This washer lies between the turning half of a lamp's arm pivot and the springs that press on it, and must keep the arm's drag from reaching them. It rests on the turning half's flat zinc face, 28 mm across with a 12 mm bore. A fixed spigot 10 mm across, with six grooves 2.4 mm wide and 8.4 mm across their roots, stands 4.7 mm out of that face, and the parts above need the last 3 mm of it. On the other side bear disc springs 20 mm across and then a cap's rim, 20.3 to 22 mm across. The force is 255 N from the springs and up to about 450 N with the clamp tight, when friction drags the washer with about 0.9 N m. It also carries the arm's earth connection. Yearly need: 40,000.

The washer has to slide on zinc, resist being turned and conduct, so I choose phosphor bronze. It is left bare.

It is 22 mm across, enough to back the whole of the cap's rim. Over the 12 mm bore it rubs at a mean radius of 8.5 mm.

Six teeth, 2.3 mm wide, fit the spigot's grooves with 0.1 mm of play. The drag of 0.9 N m at a radius of 4.6 mm is 196 N, or 33 N per tooth. On a flank of about 0.72 mm² (0.6 mm of bearing height by 1.2 mm) that is about 45 MPa, low for this bronze.

A thickness of 1.2 mm leaves 3.5 mm of spigot for the parts above. The blank is flat with one profiled hole, so a single stamping makes it, and tumbling takes off the burrs that would score the zinc.

The part in FreeCAD (millimetres):

```python
"""Thrust washer."""

import FreeCAD as App
import Part
from FreeCAD import Vector

CAP_D = 22
DRIVE_D = 10
DRIVE_ROOT = 8.4
SPLINES = 6
SPLINE_W = 2.4
DRIVE_PLAY = 0.1
THRUST_T = 1.2


def drive(play):
    width = SPLINE_W - play
    spline = Part.makeBox(
        DRIVE_D, width, THRUST_T, Vector((DRIVE_ROOT + play) / 2, -width / 2, 0)
    )
    splines = [
        spline.rotated(Vector(0, 0, 0), Vector(0, 0, 1), i * 360 / SPLINES)
        for i in range(SPLINES)
    ]
    return Part.makeCylinder((DRIVE_D + play) / 2, THRUST_T).cut(splines)


washer = Part.makeCylinder(CAP_D / 2, THRUST_T).cut(drive(DRIVE_PLAY))

result = washer
Part.show(result)
```
